Three cable receptacles on a servo motor need a dust-tight, earthed enclosure that also covers their leads; 5,000 a year, at up to 40 °C. In mm from its front face and underside (x across), their centres are 15.7 up: at x -28.4 and 3.7 with 31 square flanges, M3 holes at 24.6 pitch and 24.1 tails, and at x 31.8 with a 23.8 flange, 18.3 pitch and a 14.6 tail, each tail with an O-ring of 1.5 cord and contacts reaching 10 behind the face. Below lies a gasketed plate 39.8 deep, 89.4 wide in front and 80.2 behind, with leads rising through a 44 x 17.5 opening from 17.5 back; M3 x 30 screws pass down at x -12.35, 12 back, and x ±32.6, 32.5 back, into threads that start 3.1 below the underside, an M4 screw holds an earth lug inside, and there is 45 of height.

The large flanges reach 31.2 mm up, so the front is 31.7 mm high. Behind it the leads only have to bend down, and the roof falls at 31° to save height and metal.

This is an A380 die casting with 3 mm walls, and a slide forms its front. The front wall is 6.5 mm thick for the receptacles' blind M3 threads: 4.4 mm of thread and the drill's point reach 5.9 mm, so no hole leaks. The tail holes are milled 0.5 mm over the tails. A recess 1.2 mm deep round each squeezes the 1.5 mm O-ring, while the flange lies on bare metal and earths its shell.

Three bosses, tied to the walls, carry the long screws' heads 19.7 and 18.7 mm above the underside, which leaves 7 to 8 mm of screw in the threads below. A fourth boss under the roof takes the earth lug.

The model, in FreeCAD:

```python
"""Hood."""

import math
import FreeCAD as App
import Part
from FreeCAD import Vector

FRAME = 89.4
HALF = FRAME / 2
STOCK = 0.5  # on the machined faces of the die castings
DRAFT = 1.5
CLEAR_M3 = 3.4
GASKET_GAP = 0.8
CORD_GROOVE_H = 1.2
NECK_TOP = 46.2
BOSS_D = 8
HOOD_AT, HOOD_L, HOOD_TOP, HOOD_BACK_TOP = 166.5, 39.5, 81, 61.5
HOOD_X, HOOD_BACK_X, HOOD_TAPER_FROM, HOOD_SLOPE_FROM = HALF, 39.8, 8.5, 7
HOOD_EDGE_R, HOOD_DRAFT = 2.5, 1
HOOD_WALL, HOOD_FRONT_T = 3, 6.5
SEAM_Z, SEAM_W, SEAM_DEPTH = 2.2, 1, 0.4
RIDGE_W, RIDGE_FROM, RIDGE_TO, RIDGE_H = 64, 5.4, 8, 0.6
TOP_SLOT_X, TOP_SLOT_Z, TOP_SLOT = 20, 4.1, (20, 1.4, 0.8)
BASE_T = 1.5
BASE_Y = NECK_TOP + GASKET_GAP
HOOD_Y = BASE_Y + BASE_T + GASKET_GAP
HOOD_BOSS_D = 7
HOOD_SINK_D = 6.2
HOOD_EARTH, HOOD_EARTH_THREAD_L = (21, 59, 189), 8  # across, above the motor's axis, behind its mounting face; the hood's origin is at 0, 49.3, 166.5
HOOD_SCREWS = [(-12.35, 178.5, 69), (32.6, 199, 68), (-32.6, 199, 68)]
SHELL_16, SHELL_10 = (31, 24.6, 28.4, 25.4, 24.1), (23.8, 18.3, 18, 15, 14.6)
SOCKET_Y, BRAKE_X, POWER_X, FEEDBACK_X = 65, 31.8, 3.7, -28.4
SOCKETS = [(BRAKE_X, SHELL_10), (POWER_X, SHELL_16), (FEEDBACK_X, SHELL_16)]
SOCKET_PLAY, SOCKET_HOLE_L, SOCKET_THREAD_L = 0.5, 8.2, 4.4  # the threads are blind
SOCKET_SEAT_W = 2  # round each tail, for its O-ring: the flange itself lies on the hood's bare face
UP, DOWN, BACK = Vector(0, 1, 0), Vector(0, -1, 0), Vector(0, 0, 1)


def lean(depth, angle):
    return depth * math.tan(math.radians(angle))


def square_of(x, y):
    return [(x, y), (-x, y), (-x, -y), (x, -y)]


SOCKET_SCREWS = [(x + u, SOCKET_Y + v) for x, shell in SOCKETS for u, v in square_of(shell[1] / 2, shell[1] / 2)]


def plan(y):
    """A level plane at height y: its outlines are drawn in x and z."""
    return lambda u, v: Vector(u, y, v)


def upright(z):
    """A plane parallel to the front: its outlines are drawn in x and y."""
    return lambda u, v: Vector(u, v, z)


def outline(points, plane):
    """A closed wire; a third number at a corner is its radius."""
    corners = []
    for i, (x, y, *radius) in enumerate(points):
        p = Vector(x, y, 0)
        start = mid = end = p
        if radius:
            r = radius[0]
            before = (Vector(*points[i - 1][:2], 0) - p).normalize()
            after = (Vector(*points[(i + 1) % len(points)][:2], 0) - p).normalize()
            half = before.getAngle(after) / 2
            start = p + before * (r / math.tan(half))
            end = p + after * (r / math.tan(half))
            mid = p + (before + after).normalize() * (r / math.sin(half) - r)
        corners.append((bool(radius), [plane(q.x, q.y) for q in (start, mid, end)]))
    edges = []
    for (is_round, arc), (_, following) in zip(corners, corners[1:] + corners[:1]):
        if is_round:
            edges.append(Part.Arc(*arc).toShape())
        if (following[0] - arc[2]).Length > 1e-6:
            edges.append(Part.LineSegment(arc[2], following[0]).toShape())
    return Part.Wire(edges)


def inset(points, by):
    """A convex counterclockwise outline with every side moved inwards."""
    moved = []
    for i, (x, y, *radius) in enumerate(points):
        p = Vector(x, y, 0)
        before = (p - Vector(*points[i - 1][:2], 0)).normalize()
        after = (Vector(*points[(i + 1) % len(points)][:2], 0) - p).normalize()
        p = p + Vector(-before.y - after.y, before.x + after.x, 0) * (by / (1 + before.dot(after)))
        moved.append((p.x, p.y, *(r - by for r in radius)))
    return moved


def mirrored(points):
    """A symmetric outline from its +x half."""
    return [*points, *((-p[0], *p[1:]) for p in points[::-1] if p[0])]


def prism(points, plane, way):
    return Part.Face(outline(points, plane)).extrude(way)


def tapered(points, y, height, taper):
    """A drafted block on a level outline; a negative height goes down."""
    far = inset(points, lean(abs(height), taper))
    return Part.makeLoft([outline(points, plan(y)), outline(far, plan(y + height))], True, True)


def tapered_slot(a, b, r, y, height, taper):
    """A drafted block with round ends, centred on a and b in x and z."""
    a, b = Vector(a[0], 0, a[1]), Vector(b[0], 0, b[1])
    along = (b - a).normalize()
    across = along.cross(UP)
    wires = []
    for level, radius in ((y, r), (y + height, r - lean(abs(height), taper))):
        p, q = a + UP * level, b + UP * level
        u, v = along * radius, across * radius
        wires.append(Part.Wire([
            Part.LineSegment(p + v, q + v).toShape(),
            Part.Arc(q + v, q + u, q - v).toShape(),
            Part.LineSegment(q - v, p - v).toShape(),
            Part.Arc(p - v, p - u, p + v).toShape(),
        ]))
    return Part.makeLoft(wires, True, True)


def drill_depth(d, thread_l):
    """How deep a blind thread's core hole goes at full diameter."""
    return thread_l + 2 * PITCH[d]


PITCH = {3: 0.5, 4: 0.7, 5: 0.8, 6: 1}


def tapped_hole(d, thread_l, at, way):
    """A blind thread, with its core hole and the drill's point."""
    core, depth = (d - PITCH[d]) / 2, drill_depth(d, thread_l)
    thread = Part.makeCylinder(d / 2, thread_l, at, way)
    drill = Part.makeCylinder(core, depth, at, way)
    point = Part.makeCone(core, 0, lean(core, 20), at + way * depth, way)
    return thread.fuse([drill, point]).removeSplitter()


HOOD_H, HOOD_BACK_H, SOCKET_H = HOOD_TOP - HOOD_Y, HOOD_BACK_TOP - HOOD_Y, SOCKET_Y - HOOD_Y
HOOD_SLOPE = math.degrees(math.atan2(HOOD_H - HOOD_BACK_H, HOOD_L - HOOD_SLOPE_FROM))
HOOD_HOLES = [(x, z - HOOD_AT) for x, z, _ in HOOD_SCREWS]
HOOD_EARTH_SEAT = Vector(HOOD_EARTH[0], HOOD_EARTH[1] - HOOD_Y, HOOD_EARTH[2] - HOOD_AT)


def hood_plan(front, inset=0, corner=HOOD_EDGE_R):
    """The hood from above: parallel behind the receptacles, then narrowing."""
    return mirrored([(HOOD_X - inset, front), (HOOD_X - inset, HOOD_TAPER_FROM),
                     (HOOD_BACK_X - inset, HOOD_L - inset, corner)])


def hood_side(drop):
    """The hood from the side, drawn in z and y: a short flat top and the sloping back."""
    knee = HOOD_SLOPE_FROM - lean(drop, HOOD_SLOPE / 2)
    far = HOOD_L + 5
    points = [(-5, -5), (far, -5), (far, HOOD_H - drop - lean(far - knee, HOOD_SLOPE)), (knee, HOOD_H - drop),
              (-5, HOOD_H - drop)]
    return prism(points, lambda u, v: Vector(-FRAME, v, u), Vector(2 * FRAME, 0, 0))


def hood_bosses():
    """The three screw bosses, each tied to the nearest walls"""
    r, tie = HOOD_BOSS_D / 2, HOOD_BOSS_D + 1
    x, z = HOOD_HOLES[0]
    front = tapered_slot((x, z), (x, z - tie), r, -STOCK, HOOD_H, -DRAFT)
    x, z = HOOD_HOLES[1]
    corner = tapered([(x - r, z - r, r), (x + tie, z - r), (x + tie, z + tie), (x - r, z + tie)], -STOCK, HOOD_H, -DRAFT)
    return [front, corner, corner.mirror(Vector(0, 0, 0), Vector(1, 0, 0))]


def hood_room():
    """The inside of the hood, with a boss for the earth lug under the roof"""
    room = tapered(hood_plan(HOOD_FRONT_T, HOOD_WALL, 1.5), -STOCK, HOOD_H, DRAFT)
    room = room.common(hood_side(HOOD_WALL))
    for boss in hood_bosses():
        room = room.cut(boss)
    return room.cut(Part.makeCone(BOSS_D / 2, BOSS_D / 2 + lean(HOOD_H, DRAFT), HOOD_H, HOOD_EARTH_SEAT, UP))


def hood_casting():
    hood = tapered(hood_plan(-2), -STOCK, HOOD_H + 2, HOOD_DRAFT)
    hood = hood.common(hood_side(0))
    hood = hood.common(Part.makeBox(2 * FRAME, FRAME, FRAME, Vector(-FRAME, 0, 0)))
    side = HOOD_X - lean(HOOD_H + STOCK, HOOD_DRAFT)
    setback = lean(HOOD_EDGE_R, 45 - HOOD_DRAFT / 2)
    drop = setback * math.cos(math.radians(HOOD_DRAFT))
    for way in (1, -1):
        corner = [(way * (side - setback), HOOD_H), (way * side, HOOD_H, HOOD_EDGE_R),
                  (way * (side + lean(drop, HOOD_DRAFT)), HOOD_H - drop), (way * (side + 3), HOOD_H - drop),
                  (way * (side + 3), HOOD_H + 3)]
        hood = hood.cut(prism(corner, upright(-STOCK), BACK * HOOD_L))
    # Seam round the front rim, ridge and two slots on top
    seam = [(HOOD_X - SEAM_DEPTH, -STOCK), (side - SEAM_DEPTH, HOOD_H - SEAM_DEPTH, HOOD_EDGE_R - SEAM_DEPTH)]
    around = [(-FRAME, -STOCK), (-FRAME, FRAME), (FRAME, FRAME), (FRAME, -STOCK)]
    hood = hood.cut(prism([*mirrored(seam), *around], upright(SEAM_Z - SEAM_W / 2), BACK * SEAM_W))
    ridge = mirrored([(RIDGE_W / 2, RIDGE_FROM, 0.8), (RIDGE_W / 2, RIDGE_TO, 0.8)])
    hood = hood.fuse(tapered(ridge, HOOD_H + RIDGE_H, -RIDGE_H - 1.2, -10)).removeSplitter()
    slot_l, slot_w, slot_depth = TOP_SLOT
    reach = (slot_l - slot_w) / 2
    for x in (TOP_SLOT_X, -TOP_SLOT_X):
        hood = hood.cut(tapered_slot((x - reach, TOP_SLOT_Z), (x + reach, TOP_SLOT_Z), slot_w / 2, HOOD_H, -slot_depth, 5))
    # Seats for the screw heads: two stand out of the slope, one is sunk
    for x, z, seat in HOOD_SCREWS[1:]:
        at = Vector(x, seat - HOOD_Y - 7, z - HOOD_AT)
        hood = hood.fuse(Part.makeCone(HOOD_BOSS_D / 2, HOOD_BOSS_D / 2 - 0.3, 7, at, UP))
    hood = hood.cut(hood_room())
    x, z, seat = HOOD_SCREWS[0]
    at = Vector(x, seat - HOOD_Y, z - HOOD_AT)
    return hood.cut(Part.makeCone(HOOD_SINK_D / 2, HOOD_SINK_D / 2 + lean(12, DRAFT), 12, at, UP))


hood = hood_casting()
for x, y in SOCKET_SCREWS:
    hood = hood.cut(tapped_hole(3, SOCKET_THREAD_L, Vector(x, y - HOOD_Y, 0), BACK))
for x, shell in SOCKETS:
    at = Vector(x, SOCKET_H, 0)
    hood = hood.cut(Part.makeCylinder((shell[4] + SOCKET_PLAY) / 2, SOCKET_HOLE_L, at, BACK))
    hood = hood.cut(Part.makeCylinder(shell[4] / 2 + SOCKET_SEAT_W, CORD_GROOVE_H, at, BACK))
hood = hood.cut(tapped_hole(4, HOOD_EARTH_THREAD_L, HOOD_EARTH_SEAT, UP))
for x, z in HOOD_HOLES:
    hood = hood.cut(Part.makeCylinder(CLEAR_M3 / 2, HOOD_H, Vector(x, 0, z), UP))

result = hood.removeSplitter()
Part.show(result)
```
